- A machine bed stands on levelling feet set outside its lower beam. This part stiffens the corner between beam and foot plate, two to a foot.
- Datum: the corner where the beam's outer face meets the plate's upper face.
- Beam: side 100 mm high, with 12 mm corner radii, so it is flat from 12 to 88 mm up.
- Foot plate: 19 mm thick, reaching 100 mm out, 170 mm wide.
- Foot: M20, axis 60 mm out, with a nut 30 mm across flats on the plate that must stay within a spanner's reach.
- The two parts stand with their middles 50 mm either side of the foot's axis.
- Load: 10 kN upward at the foot.
- 2400 a year; dry hall.

10 kN at 60 mm is a moment of 600 N m. The plate alone would stand it, at 58 N/mm², but would pass it all into the beam's lower edge. Two webs carry it up the beam's side and keep the corner stiff.

Each is a triangle laser-cut from 12.7 mm S235, 90 mm long and 85 mm high. The height ends 3 mm below the beam's upper corner radius, so the weld stays on flat wall. The length stops 10 mm short of the plate's edge and leaves room for a weld round the end. The lowest 12 mm faces the beam's lower corner radius and has no wall to be welded to, so each web is joined over 73 mm. There the pair sees 600 N m / 22.6 cm³ = 27 N/mm², which is little for S235.

Both tips are cut to 12 mm lands, because a sharp point would burn away in welding. The inner faces stand 44 mm from the foot's axis, which leaves 26 mm beside the nut's corners for a spanner.

The part in CadQuery (millimetres):

```python
"""Foot gusset."""

import cadquery as cq

T13 = 12.7
FOOT_GUSSET = (90, 85)


def gusset(long, high, t, land=12):
    return (
        cq.Workplane("XY")
        .polyline([(0, 0), (long, 0), (long, land), (land, high), (0, high)])
        .close()
        .extrude(t)
    )


result = gusset(*FOOT_GUSSET, T13)
```
